At each end of a gym's press arm, a 50 mm tube, this part joins a removable cuff to the hand grips. The cuff is a 3 mm steel strip rolled round the arm, 56.4 mm across outside, and is welded to one face. On the other face two grips of 25 x 2.5 mm tube lean 35 degrees away from each other, with their roots centred 15.5 mm to each side of the middle, and a third grip lies across them. A hand pushes with up to 450 N. Two per machine, so 4,000 a year.

All it has to do is give both sets of welds a flat face, so it is a plain round plate, laser cut from S235 and powder coated with the handle.

The grips set the diameter. A 25 mm tube cut at 35 degrees leaves a root 30.5 mm long, so each root reaches 30.8 mm from the middle. A 64 mm disc just covers them. On the other face it leaves a 3.8 mm ledge round the cuff for the fillet weld.

At 5 mm it is thicker than the tubes and the cuff, so the heat of welding doesn't burn through it. It has no holes, so it also closes the end of the arm.

The model, in OpenSCAD:

```openscad
// Handle disc.

$fn = 192;

PLATE = 5;

diameter = 64;

cylinder(h = PLATE, d = diameter);
```
